A removable port-side cover closes the battery opening of a radio-controlled boat, lives in sun and rain, and is needed 150 times a year. Measured from the boat's centre line, the opening's middle and the flat side deck, the opening is 338 x 58 mm, centred 125.5 out, in a sunk seat 388 long; a flat 374 x 68 liner glued under the cover seals it on a foam gasket, hooks under the liner catch five tabs on each side of the opening as the cover slides 8 mm aft, and two M5 knobs, 364 apart and 106 out, then lock it. Inboard, a spine rises 12 mm, 85 out at its top with a 20-degree flank; outboard, the deck ends 165.7 out with a 6 mm edge radius and sides leaning 7.5 degrees, and from 151 ahead its edge follows a 321 radius, a 27 corner and a 791 bow arc that ends 277 ahead, while from 201 ahead the deck falls in a 329 radius, 9 mm by the bow, and the spine narrows to 64 out at the bow.

Sun and rain point to ASA, and 150 a year to vacuum forming, which needs only one simple tool. The wall averages 2 mm.

The skin lies on the deck and turns down over its outer edge by 6 mm, with a 0.3 mm gap, so rain runs off outboard. It covers the deck from the bow to 199 mm aft of the opening's middle, past the end of the sunk seat.

A flat 2 mm sheet would be soft between knobs 364 mm apart. The middle is therefore raised into a crown 310 mm long, and the flat liner ties its two ends together underneath. The crown starts level with the spine and slopes 8 degrees outboard to shed water. Its ends run down in ramps with large blends, which the hot sheet can follow.

The inner edge is trimmed 86.5 mm out at the crown and 90 mm at the flat ends, and closes in with the spine toward the bow, clear of its flank. Two 5.5 mm holes in the flat ends pass the M5 studs.

The part in FreeCAD (millimetres):

```python
"""Port hatch, in its place on the boat: the bow points to -x, port is -y, the opening's middle is at x = 5 and the flat side deck at z = 187."""

import math
import FreeCAD as App
import Part
from FreeCAD import Vector


def tan(degrees):
    return math.tan(math.radians(degrees))


def sin(degrees):
    return math.sin(math.radians(degrees))


def cos(degrees):
    return math.cos(math.radians(degrees))


WALL = 2.0  # mean wall of the formed shells
HULL_Y = 117  # centre line of each float
BOW_X, STERN_X, HALF_BEAM = -281, 293, 175
SHOULDER_X, SHOULDER_R, BOW_R, BOW_CORNER_R = -146, 330, 800, 36
SKIRT_Z, KNUCKLE_Z, DECK_Z, SPINE_Z = 144, 158, 187, 199
KNUCKLE_INSET, SIDE_LEAN = 5.5, 7.5
DECK_EDGE_R = 6
SHEER_X, SHEER_DROP = -196, 12  # the foredeck falls from here to the bow
STRAP_X = -284
STRAP_HALF = 64
HATCH_X, HATCH_CROWN_L, HATCH_RAMP, HATCH_BLEND, HATCH_END_X = 5, 310, 14, 24, 204
HATCH_Y, HATCH_LIP, HATCH_SLOPE, HATCH_GAP = 86.5, 6, 8, 0.3
KNOB_Y, KNOB_SPAN = 106, 364
KNOB_X = (HATCH_X - KNOB_SPAN / 2, HATCH_X + KNOB_SPAN / 2)
KNOB_HOLE = 5.5


def extruded(points, direction):
    """Feature: a polygon, extruded along a vector."""
    return Part.Face(Part.makePolygon([*points, points[0]])).extrude(direction)


def arc(centre, radius, start, end):
    """An arc between two unit directions from its centre."""
    middle = (start + end).normalize()
    return Part.Arc(centre + start * radius, centre + middle * radius, centre + end * radius).toShape()


def deck_plan(z, inset):
    """The port half of the deck's outline at height z, drawn in by inset."""
    bow = Vector(BOW_X + BOW_R, 0, z)
    shoulder = Vector(SHOULDER_X, SHOULDER_R - HALF_BEAM, z)

    # The bow corner's arc touches the bow and the shoulder from inside
    to_bow, to_shoulder = BOW_R - BOW_CORNER_R, SHOULDER_R - BOW_CORNER_R
    span = (shoulder - bow).Length
    along = (shoulder - bow).normalize()
    across = Vector(-along.y, along.x, 0)
    a = (to_bow**2 - to_shoulder**2 + span**2) / (2 * span)
    corner = bow + along * a + across * math.sqrt(to_bow**2 - a**2)
    bow_end = (corner - bow).normalize()
    shoulder_end = (corner - shoulder).normalize()

    half = HALF_BEAM - inset
    tip = Vector(BOW_X + inset, 0, z)
    side_start = Vector(SHOULDER_X, -half, z)
    stern = Vector(STERN_X, -half, z)
    stern_middle = Vector(STERN_X, 0, z)
    return Part.Wire([
        arc(bow, BOW_R - inset, Vector(-1, 0, 0), bow_end),
        arc(corner, BOW_CORNER_R - inset, bow_end, shoulder_end),
        arc(shoulder, SHOULDER_R - inset, shoulder_end, Vector(0, -1, 0)),
        Part.LineSegment(side_start, stern).toShape(),
        Part.LineSegment(stern, stern_middle).toShape(),
        Part.LineSegment(stern_middle, tip).toShape(),
    ])


def side_inset(z):
    """How far the deck's side stands inside the skirt's edge at height z."""
    return KNUCKLE_INSET + (z - KNUCKLE_Z) * tan(SIDE_LEAN)


def crown_z(y, drop):
    """Height of the slope of the hatch's crown at y, drop under its top."""
    return SPINE_Z + (y + HATCH_Y) * tan(HATCH_SLOPE) - drop / cos(HATCH_SLOPE)


def sheer(z, floor):
    """All that lies between floor and a deck at height z, which falls toward the bow."""
    run = SHEER_X - STRAP_X
    radius = (run**2 + SHEER_DROP**2) / (2 * SHEER_DROP)
    half_angle = math.asin(run / radius) / 2
    start = Vector(SHEER_X, -200, z)
    middle = Vector(SHEER_X - radius * math.sin(half_angle), -200, z - radius * (1 - math.cos(half_angle)))
    end = Vector(STRAP_X, -200, z - SHEER_DROP)
    rest = Part.makePolygon([end, Vector(STRAP_X, -200, floor), Vector(300, -200, floor), Vector(300, -200, z), start])
    view = Part.Wire([Part.Arc(start, middle, end).toShape(), *rest.Edges])
    return Part.Face(view).extrude(Vector(0, 400, 0))


def deck_sides(wall, drop):
    """Port side deck, wall inside the outer face and drop under it."""
    top = SPINE_Z + 1
    levels = [(KNUCKLE_Z - wall / 3, KNUCKLE_INSET), (top, side_inset(top))]
    sides = Part.makeLoft([deck_plan(z, inset + wall) for z, inset in levels], True, True)
    sides = sides.common(sheer(DECK_Z - drop, SKIRT_Z - 1))
    tops = [f for f in sides.Faces if f.BoundBox.ZMin > KNUCKLE_Z + 5]
    # The outer edge, without the middle line, the stern and the line where the sheer starts
    edges = [e for f in tops for e in f.Edges if e.BoundBox.XLength > 0.1 and e.BoundBox.YMin < -1]
    return sides.makeFillet(DECK_EDGE_R - wall, edges)


def hatch_wedge(drop, length):
    """The raised middle of a hatch: a slope that blends into two ramps."""
    run = HATCH_RAMP / (SPINE_Z - DECK_Z - WALL)
    foot = length / 2 + run * (SPINE_Z - DECK_Z + 6)
    head = length / 2 - run * 5
    low, high = DECK_Z - 6 - drop, SPINE_Z + 5 - drop
    wedge = extruded([Vector(HATCH_X - foot, 0, low), Vector(HATCH_X + foot, 0, low),
                      Vector(HATCH_X + head, 0, high), Vector(HATCH_X - head, 0, high)], Vector(0, -160, 0))

    inner, outer = -(HATCH_Y - 14), -170
    below = extruded([Vector(-300, inner, low - 10), Vector(-300, outer, low - 10),
                      Vector(-300, outer, crown_z(outer, drop)), Vector(-300, inner, crown_z(inner, drop))], Vector(600, 0, 0))
    wedge = wedge.common(below)

    edges = [e for e in wedge.Edges
             if abs(e.CenterOfMass.x - HATCH_X) > 1
             and all(abs(v.Z - crown_z(v.Y, drop)) < 0.001 for v in e.Vertexes)]
    return wedge.makeFillet(HATCH_BLEND - drop, edges)


def hatch_body(wall):
    """A hatch before it is trimmed; with a wall, the room under it."""
    sides = deck_sides(wall - WALL - HATCH_GAP, wall - WALL)
    return sides.fuse(hatch_wedge(wall, HATCH_CROWN_L - wall * 0.6)).removeSplitter()


def hatch_trim():
    """The trim line beside the spine, from the bow aft; the cut is square to the hatch's crown."""
    crown, foot, edge = HATCH_CROWN_L / 2 - 2, HATCH_CROWN_L / 2 + HATCH_RAMP, HATCH_Y + 3.5
    line = [(STRAP_X, STRAP_HALF + 1.5, DECK_Z - SHEER_DROP - 4), (SHEER_X, edge, DECK_Z), (HATCH_X - foot, edge, DECK_Z), (HATCH_X - crown, HATCH_Y, SPINE_Z - WALL),
            (HATCH_X + crown, HATCH_Y, SPINE_Z - WALL), (HATCH_X + foot, edge, DECK_Z), (HATCH_END_X, edge, DECK_Z)]
    return [Vector(x, -y, z) for x, y, z in line]


def hatch_shell():
    shell = hatch_body(0).cut(hatch_body(WALL))
    top = Vector(HATCH_X, -HULL_Y, crown_z(-HULL_Y, -1))
    normal = Vector(0, -sin(HATCH_SLOPE), cos(HATCH_SLOPE))
    outline = [*hatch_trim(), *[Vector(x, -(HALF_BEAM + 5), DECK_Z) for x in (HATCH_END_X, STRAP_X)]]
    outline = [point - normal * (point - top).dot(normal) for point in outline]
    shell = shell.common(extruded(outline, normal * -36))
    return shell.cut(sheer(DECK_Z - HATCH_LIP, SKIRT_Z))


cover = hatch_shell()
for x in KNOB_X:
    cover = cover.cut(Part.makeCylinder(KNOB_HOLE / 2, 4, Vector(x, -KNOB_Y, DECK_Z - 1)))

result = cover.removeSplitter()
Part.show(result)
```
